A cupboard door 441 mm high and 20 mm thick hangs on two concealed hinges, fixed to this upright frame member. Each hinge needs a round seat, 26 mm across and 11.5 mm deep, centred 16.5 mm from the door's outer edge, and two 3.5 mm screws 38 mm apart and 8 mm further in. The hinges may stand at any height and are rated for a 250 N pull each. The door weighs about 17 N, and 150 N may press on its knob, 0.47 m from the hinge plates when the door stands open. The oak top and bottom members, 38 mm wide, join at 45 degrees. A 6 mm panel sits 5 mm behind the face, its edge 32.5 mm from the outer edge. We need 600 a year.

The hinges should be as far apart as the corners allow, because they share the moment of the knob load. At 320 mm, each takes (70.5 + 4.5) Nm ÷ 0.32 m = 234 N, the 4.5 Nm being the door's own weight. Below about 300 mm they would pass their rating. Further out, the hinge flanges would soon reach the mitres.

The member is oak, 38 × 20 mm, mitred and grooved for the panel. The width is tight: the hinge seat ends 29.5 mm from the outer edge and the groove starts at 32 mm, which leaves 2.5 mm of wood between them. The seat leaves 8.5 mm to the visible face. Screw pilots are 2.5 mm wide and 15 mm deep. A biscuit slot in each mitre stays clear of both the groove and the hinge screws.

The model, in CadQuery:

```python
"""Hinge stile, lying along x with its mid height at x = 0, the door's outer edge on y = 0 and the visible face on z = 0."""

import math

import cadquery as cq

DOOR_OPENING = 446
GAP, EASE = 2.5, 1.5  # door: gap all round, edge radius
FRONT_T = 20
THIN_T = 6
GROOVE_D = 6
PANEL_GROOVE = THIN_T + 0.4  # takes plywood at its thickest
PLAY = 0.5
DOOR_H = DOOR_OPENING - 2 * GAP
FRAME_W, RECESS = 38, 5
CUP_D, CUP_DEPTH, CUP_EDGE, CUP_SCREWS, CUP_OFFSET = 26, 11.5, 16.5, (-19, 19), 8
HINGE_Z = (-160, 160)
SMALL_BISCUIT = (30, 13, 50)
BISCUIT_T = 4
FRAME_BISCUIT = 18
PILOT = {2: 1.5, 3: 2.1, 3.5: 2.5, 4: 2.8}  # drills by screw size
PILOT_L = 15
HANDS = (-1, 1)


def slot_centre(biscuit):
    """How far outside the joint's face the biscuit cutter's axis stays."""
    return biscuit[2] / 2 - biscuit[1] / 2 - PLAY


def frame_member(length):
    groove = (
        cq.Workplane("XY", origin=(0, FRAME_W - GROOVE_D, -RECESS - PANEL_GROOVE))
        .box(length, GROOVE_D, PANEL_GROOVE, centered=(True, False, False))
    )
    mitred = (
        cq.Workplane("XY")
        .polyline([
            (-length / 2, 0),
            (length / 2, 0),
            (length / 2 - FRAME_W, FRAME_W),
            (-length / 2 + FRAME_W, FRAME_W),
        ])
        .close()
        .extrude(-FRONT_T)
    )
    out = slot_centre(SMALL_BISCUIT) * math.sqrt(0.5)
    biscuit_slots = (
        cq.Workplane("XY", origin=(0, 0, -FRONT_T / 2))
        .pushPoints([(s * (length / 2 - FRAME_BISCUIT + out), FRAME_BISCUIT + out) for s in HANDS])
        .circle(SMALL_BISCUIT[2] / 2)
        .extrude(BISCUIT_T / 2, both=True)
    )
    return (
        cq.Workplane("XY", origin=(0, 0, -FRONT_T))
        .box(length, FRAME_W, FRONT_T, centered=(True, False, False))
        .edges("|X and <Y and >Z")
        .fillet(EASE)
        .cut(groove)
        .intersect(mitred)
        .cut(biscuit_slots)
    )


back = cq.Workplane("XY", origin=(0, 0, -FRONT_T))
cups = back.pushPoints([(h, CUP_EDGE) for h in HINGE_Z]).circle(CUP_D / 2).extrude(CUP_DEPTH)
pilots = (
    back.pushPoints([(h + x, CUP_EDGE + CUP_OFFSET) for h in HINGE_Z for x in CUP_SCREWS])
    .circle(PILOT[3.5] / 2)
    .extrude(PILOT_L)
)

stile = frame_member(DOOR_H).cut(cups).cut(pilots)

result = stile
```
